Job: keep a toy quadcopter's propeller off walls, on the outer side of its rotor. Measure from the rotor axis, and heights from the ground.

The propeller is 143 mm across; its blades come down to 51 mm near the hub and 53 mm at the tip. The guard sits on a lug of the body, outside a pod of 12 mm radius. The lug's top is at 31.6 mm, with 1.9 mm holes at 14.2 and 18.8 mm out and two low rails, 4.4 mm apart at their foot. Tapping screws of 1.7 mm come up through the holes and stand 4.2 mm above the lug at the inner one, 4.8 mm at the outer. The guard should cover about 70 degrees to each side of the lug.

The craft weighs 120 g. It drifts into walls, at worst at 1 m/s (60 mJ), and gets picked up by a guard. Every gram costs flight time, and a broken guard is replaced at home. We need 800,000 a year.

A guard should bend and come back, so it is polypropylene, moulded in one piece. The rim's edge lies at 81.6 mm, 10 mm outside the blade tip, and spans 142 degrees. Three spokes run level from the root and then rise to the rim, whose top stays about 3 mm under the blades.

To save mass the flange is only 0.8 mm thick. Ribs below give the stiffness: the one under the rim, 3.1 mm deep with the flange, lifts its second moment of area from 0.22 to about 4 mm⁴.

Lifted at the rim, the guard turns about its collar beside the pod. The lever is 69 mm against 6.6 mm to the outer screw, so 1.2 N becomes some 12.5 N there. The root is therefore 2 mm thick, on a solid pad 4.2 mm wide that fits between the rails and takes both screws from below.

It can't absorb 60 mJ. I estimate 12 mJ before it meets the blade, about 0.45 m/s.

The model, in CadQuery:

```python
"""Guard."""

import math
import cadquery as cq

POD_R = 12
RIB_DRAFT = 0.6
HUB_TOP = 59.6
RIM_R, RIM_W = 81.6, 5.1
GUARD_Z = 36.6  # top of the root
DISH = [(52, GUARD_Z), (60, 38.2), (67, 42.2), (73, 46.6), (77, 49.1), (83, 50.2)]  # radius, height of the top face
FLANGE_T, ROOT_T, ROOT_R = 0.8, 2, (17, 25)  # the root thins to the flange between these radii
SPOKE_RIB_T, RIB_INSET, COLLAR_T, COLLAR_ANGLE = 0.8, 0.1, 1.5, 52  # ribs under the flange
SIDE_DEPTH = [(60, 4.8), (RIM_R, 3.2)]  # radius, depth of a side spoke along its edge toward the body
SIDE_RIB_T = [(0, 1.4), (20, 1.35), (45, SPOKE_RIB_T)]  # radius, thickness of that edge
MIDDLE_DEPTH, MIDDLE_RIB_Y = [(52, 4.8), (60, 4.7), (67, 4.4), (73, 3.9), (77, 3.4), (RIM_R, 2.7)], 1.4  # likewise for the middle spoke's two ribs
RIM_DEPTH, RIM_RIB_R = 3.1, 80.2
SPOKE_W, SIDE_W = 5.2, 3.3
SIDE_SPOKE = [(8.4, 18), (11.3, 54)]  # its edge toward the body
CORNER_ANGLE = 71
HEEL_X = 6  # the root's horns end blunt beside the pod, and one takes the gate
ROOT_FILLET, RIM_FILLET = 13.5, 7.5
SLOT_AT, SLOT_L, SLOT_W = 47, 11, 1.0
POD_SCREW_AT, GUARD_SCREW_AT, GUARD_HOLE_D = 14.2, 18.8, 2.3  # the inner screw passes through both shells and so shuts the pod
LUG_TOP = 31.6
PAD_D = 4.2
PILOT_D = 1.35


def slope(degrees):
    return math.tan(math.radians(degrees))


def polar(radius, degrees):
    return cq.Vector(radius * math.cos(math.radians(degrees)), radius * math.sin(math.radians(degrees)))


def curve(table):
    """A fair function through a table's rows that never overshoots them and is level at both ends."""
    xs, ys = zip(*table)
    steps = [b - a for a, b in zip(xs, xs[1:])]
    rates = [(b - a) / h for a, b, h in zip(ys, ys[1:], steps)]
    slopes = [0, *(3 * (g + h) / ((g + 2 * h) / p + (2 * g + h) / q) if p * q > 0 else 0 for p, q, g, h in zip(rates, rates[1:], steps, steps[1:])), 0]

    def value(x):
        if x >= xs[-1]:
            return ys[-1]
        k = max(sum(a <= x for a in xs) - 1, 0)
        t, h = (x - xs[k]) / steps[k], steps[k]
        return (1 + 2 * t) * (1 - t) ** 2 * ys[k] + t * (1 - t) ** 2 * h * slopes[k] + t * t * (3 - 2 * t) * ys[k + 1] + t * t * (t - 1) * h * slopes[k + 1]

    return value


def dish_line(share):
    """Points of the guard's flange: on its top face (share 0), its underside (1) or a line between them."""
    return [(r, z - share * FLANGE_T) for r, z in DISH]


dish_edge = cq.Edge.makeSpline([cq.Vector(*p) for p in dish_line(0)], [cq.Vector(1, 0), cq.Vector(1, 0.1)])


def dish_height(radius):
    if radius <= DISH[0][0]:
        return GUARD_Z
    low, high = 0.0, 1.0
    for _ in range(40):
        t = (low + high) / 2
        if dish_edge.positionAt(t).x < radius:
            low = t
        else:
            high = t
    return dish_edge.positionAt(low).y


def side_rib(path, end=0.965, count=24):
    """A drafted rib under the flange, along a side spoke's edge as far as the rim's rib."""
    thickness, side_depth = curve(SIDE_RIB_T), curve(SIDE_DEPTH)
    sections = []
    for t in (end * k / count for k in range(count + 1)):
        point = path.positionAt(t)
        across, half = path.tangentAt(t).cross(cq.Vector(0, 0, 1)), thickness(point.Length) / 2
        middle = point + across * (half + RIB_INSET)
        top, depth = dish_height(middle.Length), side_depth(max(middle.Length, SIDE_DEPTH[0][0]))
        corners = [(s * (half - (drop - FLANGE_T) * slope(RIB_DRAFT)), top - drop) for s, drop in ((-1, FLANGE_T / 2), (1, FLANGE_T / 2), (1, depth), (-1, depth))]
        sections.append(cq.Wire.makePolygon([middle + across * u + cq.Vector(0, 0, z) for u, z in corners], close=True))
    return cq.Workplane(obj=cq.Solid.makeLoft(sections))


def corner_arc(before, after, radius):
    """The arc that rounds the corner between two edges of a clockwise outline, and where along the first edge it starts."""

    def centre(edge, t):
        return edge.positionAt(t) + edge.tangentAt(t).cross(cq.Vector(0, 0, 1)) * radius

    def touch(edge, other, near, far):
        for _ in range(40):
            t = (near + far) / 2
            if cq.Vertex.makeVertex(*centre(edge, t).toTuple()).distance(other) < radius:
                near = t
            else:
                far = t
        return near

    start, end = touch(before, after, 1.0, 0.0), touch(after, before, 0.0, 1.0)
    middle = centre(before, start)
    crown = middle + (before.endPoint() - middle).normalized() * radius
    return start, cq.Edge.makeThreePointArc(before.positionAt(start), crown, after.positionAt(end))


def prism(edges):
    return cq.Workplane("XY").add(cq.Wire.assembleEdges(edges)).toPending().extrude(HUB_TOP)


def guard_plan():
    """The guard's outline as a prism."""
    line, arc, spline = cq.Edge.makeLine, cq.Edge.makeThreePointArc, cq.Edge.makeSpline
    inner = RIM_R - RIM_W
    (a0, t0), (a1, t1) = SIDE_SPOKE
    way, turn = cq.Vector(a1 - a0, t1 - t0), cq.Vector(1, 0.3)

    centre, end = cq.Vector(0, 0), cq.Vector(RIM_R, 0)
    heel, corner = polar(POD_R - 1, CORNER_ANGLE), polar(RIM_R, CORNER_ANGLE)
    near, far = cq.Vector(a0, t0), cq.Vector(a1, t1)
    bend = spline([far, corner], [way, turn])
    t, tip_arc = corner_arc(bend, arc(corner, polar(RIM_R, CORNER_ANGLE / 2), end), 4)
    half = prism(
        [
            line(end, centre),
            line(centre, heel),
            spline([heel, near], [cq.Vector(1, 0.6), way]),
            line(near, far),
            bend.trim(0, bend.paramAt(t)),
            tip_arc,
            arc(tip_arc.endPoint(), polar(RIM_R, CORNER_ANGLE / 2), end),
        ]
    )

    root = cq.Vector(a0 + SIDE_W - (t0 - SPOKE_W / 2) * way.x / way.y, SPOKE_W / 2)
    rim = cq.Vector(math.sqrt(inner**2 - SPOKE_W**2 / 4), SPOKE_W / 2)
    far, tip = cq.Vector(a1 + SIDE_W, t1), polar(inner, CORNER_ANGLE - 1.5)
    middle_side, spoke_side = line(rim, root), line(root, far)
    bend = spline([far, tip], [way, turn])
    rim_side = arc(tip, polar(inner, CORNER_ANGLE / 2), rim)
    _, root_arc = corner_arc(middle_side, spoke_side, ROOT_FILLET)
    _, rim_arc = corner_arc(rim_side, middle_side, RIM_FILLET)
    t, tip_arc = corner_arc(bend, rim_side, 3)
    window = prism(
        [
            line(rim_arc.endPoint(), root_arc.startPoint()),
            root_arc,
            line(root_arc.endPoint(), far),
            bend.trim(0, bend.paramAt(t)),
            tip_arc,
            arc(tip_arc.endPoint(), polar(inner, CORNER_ANGLE / 2), rim_arc.startPoint()),
            rim_arc,
        ]
    )

    return (
        half.cut(window)
        .mirror("XZ", union=True)
        .cut(cq.Workplane("XY").circle(POD_R + 0.05).extrude(HUB_TOP))
        .cut(cq.Workplane("XY").rect(2 * HEEL_X, RIM_R).extrude(HUB_TOP))
        .cut(cq.Workplane("XY").center(SLOT_AT, 0).slot2D(SLOT_L, SLOT_W).extrude(HUB_TOP))
    )


# the side spokes' ribs
(a0, t0), (a1, t1) = SIDE_SPOKE
way = (a1 - a0, t1 - t0)
lead = (t0 - 9.6) / math.hypot(*way)
corner = polar(RIM_R, CORNER_ANGLE)
side_path = (
    cq.Workplane("XY")
    .moveTo(a0 - way[0] * lead, t0 - way[1] * lead)
    .lineTo(a1, t1)
    .spline([(a1, t1), (corner.x, corner.y)], tangents=[way, (1, 0.3)])
    .wire()
    .val()
)

# the middle spoke's ribs
centre_line = dish_line(0.5)
foot_line = [(r, dish_height(r) - depth) for r, depth in MIDDLE_DEPTH]
half = SPOKE_RIB_T / 2 - (GUARD_Z - FLANGE_T - LUG_TOP) * slope(RIB_DRAFT)
wide = half + (HUB_TOP - LUG_TOP) * slope(RIB_DRAFT)
drafted = (
    cq.Workplane("YZ", origin=(GUARD_SCREW_AT, 0, 0))
    .polyline([(MIDDLE_RIB_Y - half, LUG_TOP), (MIDDLE_RIB_Y + half, LUG_TOP), (MIDDLE_RIB_Y + wide, HUB_TOP), (MIDDLE_RIB_Y - wide, HUB_TOP)])
    .close()
    .extrude(RIM_RIB_R - 0.2 - GUARD_SCREW_AT)
)
middle_rib = (
    cq.Workplane("XZ")
    .spline(foot_line, tangents=[(1, 0), (1, 0.25)])
    .lineTo(*centre_line[-1])
    .spline(centre_line, tangents=[(1, 0), (1, 0.1)])
    .moveTo(*centre_line[0])
    .lineTo(0, centre_line[0][1])
    .lineTo(0, foot_line[0][1])
    .lineTo(*foot_line[0])
    .wire()
    .extrude(-SPOKE_W)
    .intersect(drafted)
)

# the dished flange and its thicker root
top, under = dish_line(0), dish_line(1)
guard = (
    cq.Workplane("XZ")
    .spline(under, tangents=[(1, 0), (1, 0.1)])
    .lineTo(*top[-1])
    .spline(top, tangents=[(1, 0), (1, 0.1)])
    .moveTo(*top[0])
    .lineTo(0, GUARD_Z)
    .lineTo(0, GUARD_Z - ROOT_T)
    .lineTo(ROOT_R[0], GUARD_Z - ROOT_T)
    .lineTo(ROOT_R[1], GUARD_Z - FLANGE_T)
    .lineTo(*under[0])
    .wire()
    .revolve(360, (0, 0, 0), (0, 1, 0))
    .intersect(guard_plan())
)

# a rib under the rim, and a collar that stands on the lug and leads the side spokes into the pad
for radius, width, depth, angle in ((RIM_RIB_R, SPOKE_RIB_T, RIM_DEPTH, CORNER_ANGLE - 2), (POD_R + 0.15 + COLLAR_T / 2, COLLAR_T, GUARD_Z - LUG_TOP, COLLAR_ANGLE)):
    head, foot = dish_height(radius) - FLANGE_T / 2, dish_height(radius) - depth
    narrow = width / 2 - (head - foot) * slope(RIB_DRAFT)
    ring = (
        cq.Workplane("XZ")
        .polyline([(radius - width / 2, head), (radius + width / 2, head), (radius + narrow, foot), (radius - narrow, foot)])
        .close()
        .revolve(2 * angle, (0, 0, 0), (0, 1, 0))
        .rotate((0, 0, 0), (0, 0, 1), -angle)
    )
    guard = guard.union(ring)

for rib in (side_rib(side_path), middle_rib):
    guard = guard.union(rib).union(rib.mirror("XZ"))

# the pad that sits on the lug
pad = (
    cq.Workplane("XY", origin=(0, 0, LUG_TOP))
    .moveTo(POD_R + COLLAR_T / 2, -PAD_D / 2)
    .lineTo(GUARD_SCREW_AT, -PAD_D / 2)
    .threePointArc((GUARD_SCREW_AT + PAD_D / 2, 0), (GUARD_SCREW_AT, PAD_D / 2))
    .lineTo(POD_R + COLLAR_T / 2, PAD_D / 2)
    .close()
    .extrude(GUARD_Z - FLANGE_T / 2 - LUG_TOP, taper=-RIB_DRAFT)
)
guard = guard.union(pad)

# screw holes that widen by their draft toward the lug
pilot_r, pilot_l = (PILOT_D - 0.06) / 2, GUARD_Z - LUG_TOP
for x in (POD_SCREW_AT, GUARD_SCREW_AT):
    guard = guard.cut(cq.Workplane(obj=cq.Solid.makeCone(pilot_r, pilot_r + pilot_l * slope(RIB_DRAFT), pilot_l, cq.Vector(x, 0, GUARD_Z), cq.Vector(0, 0, -1))))
guard = guard.cut(
    cq.Workplane("XY", origin=(0, 0, GUARD_Z))
    .pushPoints([(POD_SCREW_AT, 0), (GUARD_SCREW_AT, 0)])
    .circle(GUARD_HOLE_D / 2)
    .extrude(-0.7)
)

result = guard
```
